Beside the first fan of a server, a gap lets air run back from the pressure side, and five cables pass through it along the side wall. Something must block that gap and keep the cables against the wall. Measured from the wall and the tray's floor, the cables fill a lane 5 mm wide and 30.5 mm high; the holder round the fan begins 32 mm from the wall, and the cover's underside is 41.2 mm up. Fore and aft, about 60 mm is free. The fans can build up 900 Pa. The part goes in by hand after the cables, must not chafe them, and comes out when a cable is changed. Each of the 100,000 servers built a year needs one.

The block has to fill an uneven gap and press softly on cables, which suits foam. A sheet cut on a steel-rule die needs only a cheap tool, and tape saves the fasteners.

The outline is 27 mm wide and 41 mm high, from the cable lane to the fan's holder, and ends 0.2 mm under the cover. At the top an arm 10.5 mm high reaches 5 mm further, over the uppermost cable to the wall. Pushed down from above, the piece therefore closes the lane on two sides and keeps the cables in it. The inner corner has a 2 mm radius.

The sheet is 10 mm thick along the airflow. At 900 Pa the air pushes on the main area with only 900 x 0.027 x 0.041 = 1.0 N. A self-adhesive sheet wouldn't hold against even that: it has its glue on the broad faces, which look fore and aft and touch nothing, while the cut edges that meet the floor and the wall are bare. So the sheet is plain, and those edges carry double-sided acrylic tape, 24 x 10 mm under the foot and 10 x 10 mm on the arm's end, where the liner is drawn out once the piece is down. The air then shears 340 mm² of tape with about 3 kPa, which such tape holds. It sticks only once and may tear the foam: when a cable is changed, the piece is pulled out, what is left on the steel is scraped off, and a new taped piece goes in. Small gaps between the cables stay open.

The part in FreeCAD (millimetres):

```python
"""Cable foam. Sketch x runs across the server from its middle, with the inside of the wall at -212.8; sketch y runs up from 1 mm below the top of the tray's floor; the thickness lies along the airflow. It holds the cables to the wall, and keeps the air from running back beside the fans."""

import FreeCAD as App
import Part
from FreeCAD import Vector

WIDTH = 430
HEIGHT = 43.2
SHEET = 1.0
WALL = WIDTH / 2 - SHEET - 0.2  # outside of the tray
INSIDE = WALL - SHEET
LID = HEIGHT - SHEET
FAN_PITCH = 46.5
FAN_X = [-65 - k * FAN_PITCH for k in (2, 1, 0)] + [44 + k * FAN_PITCH for k in range(4)]
FOAM_T = 10
LANE_X = 2.5 - INSIDE

cables, holder, top = LANE_X + 2.5, FAN_X[0] - 22.8, LID - 0.2
outline = [(cables, SHEET), (holder, SHEET), (holder, top), (-INSIDE, top), (-INSIDE, 31.5), (cables, 31.5)]

# plain sheet, with double-sided tape under its foot and on the arm's end
wire = Part.makePolygon([Vector(x, y, 0) for x, y in outline + outline[:1]])
foam = Part.Face(wire).extrude(Vector(0, 0, FOAM_T))
corner = Vector(cables, 31.5, FOAM_T / 2)
edge = min(foam.Edges, key=lambda e: e.CenterOfMass.distanceToPoint(corner))
foam = foam.makeFillet(2, [edge])

result = foam
Part.show(result)
```
